- The head of a small toy robot: a smooth, bright, metallic cap that the child turns by hand.
- Datum: centre of the pivot's collar, top face, z up.
- The pivot's collar is 6.0 mm across. From it a cross axle stands 5.0 mm up, 4.75 mm over the tips of its ribs, which are 1.84 mm thick.
- The robot's flat top lies at z -1.8 mm and must not rub.
- Turning the pivot takes about 10 mN m, and the cap must carry it round without slipping.
- A child pushes the cap on with about 20 N and can pull it off.
- Taken off, it should also press into the underside of a 2 x 2 brick (4.8 x 1.7 mm studs, 8 mm grid).
- Needed: 50,000 a year.

Bright metal on a light moulded cap points to ABS, which takes a metal coat well. Electroplating would add about 0.02 to 0.04 mm to each face it reaches, so 0.04 to 0.08 mm across the studs and the cross hole, whose grip on the axle is only 0.06 mm at its tightest. The metal is therefore deposited in vacuum, under a clear lacquer, on the half sphere only: the cap sits on a peg in its cross hole, and the holder covers the studs. The shape is a half sphere of 7.9 mm radius, matching a 2 x 2 brick's outline.

A solid half sphere would sink as it cools, so it is hollowed to a 1.3 mm wall. A central hub remains for the axle, with a post over each stud. A 2.0 mm core runs up through each stud into its post and leaves about 0.9 mm of wall at its end. Where posts and hub meet, some 3.4 mm stays solid. It can still sink, and bright metal would show it, so the first mouldings are checked there before any are coated. Four studs point down on the 8 mm grid for the brick's underside. They end 0.1 mm above the robot's top, and their outer edges are trimmed to the round outline.

The cross hole is 5.5 mm deep, so the cap seats on the collar before the axle reaches its end. Over one pair of ribs it measures 4.79 mm at the mouth, and draft narrows it to about 4.69 at the axle's tip. The axle starts freely and grips only in the deeper part. The other pair of ribs has clearance and helps to carry the turning torque.

CAD program (CadQuery, mm):

```python
"""Dome."""

import math

import cadquery as cq

PITCH = 8.0
PLATE = 3.2
PLAY = 0.1  # each side of a piece stays this far inside the grid
TWO = 2 * PITCH - 2 * PLAY
STUD_D, STUD_H = 4.8, 1.7
AXLE_D = 4.75
CROSS_D, CROSS_RIB = 4.85, 1.9  # the axle slides in it
CROSS_GRIP = AXLE_D - 0.03  # over one pair of the axle's ribs only, so that the hub can spring oval
DRAFT = 0.6
STUDS_2X2 = [(x, y) for x in (-PITCH / 2, PITCH / 2) for y in (-PITCH / 2, PITCH / 2)]
DOME_WALL = 1.3
DOME_MOUTH = 0.07  # its drafted cross hole is so much wider at the mouth


def cross_hole(grow=0.0):
    """It grips an axle lightly enough for a child's hand."""
    grip = (CROSS_GRIP + grow) / 2
    slide = (CROSS_D + grow) / 2
    rib = (CROSS_RIB + grow) / 2
    corner = math.sqrt(grip**2 - rib**2)
    return (
        cq.Workplane("XY")
        .moveTo(slide, -rib)
        .lineTo(slide, rib)
        .lineTo(rib, rib)
        .lineTo(rib, corner)
        .threePointArc((0, grip), (-rib, corner))
        .lineTo(-rib, rib)
        .lineTo(-slide, rib)
        .lineTo(-slide, -rib)
        .lineTo(-rib, -rib)
        .lineTo(-rib, -corner)
        .threePointArc((0, -grip), (rib, -corner))
        .lineTo(rib, -rib)
        .close()
    )


radius = TWO / 2

# hollow, but for the hub and the posts over the studs
top = cq.Workplane("XY", origin=(0, 0, radius))
posts = top.pushPoints(STUDS_2X2).circle((STUD_D + 0.4) / 2).extrude(-radius, taper=2 * DRAFT)
hub = top.circle(PITCH / 2).extrude(-radius, taper=2 * DRAFT)
hollow = cq.Workplane("XY").sphere(radius - DOME_WALL).cut(posts).cut(hub)

studs = (
    cq.Workplane("XY")
    .pushPoints(STUDS_2X2)
    .circle(STUD_D / 2)
    .extrude(-STUD_H)
    .faces("<Z")
    .edges()
    .fillet(0.2)
    .intersect(cq.Workplane("XY").cylinder(2 * PLATE, radius - PLAY))
)

bores = (
    cq.Workplane("XY", origin=(0, 0, -STUD_H))
    .pushPoints(STUDS_2X2)
    .circle(2.0 / 2)
    .extrude(STUD_H + 2.5, taper=2 * DRAFT)
)

result = (
    cq.Workplane("XY")
    .sphere(radius, angle1=0)
    .cut(hollow)
    .union(studs)
    .cut(cross_hole(grow=DOME_MOUTH).extrude(5.5, taper=DRAFT))
    .cut(bores)
)
```
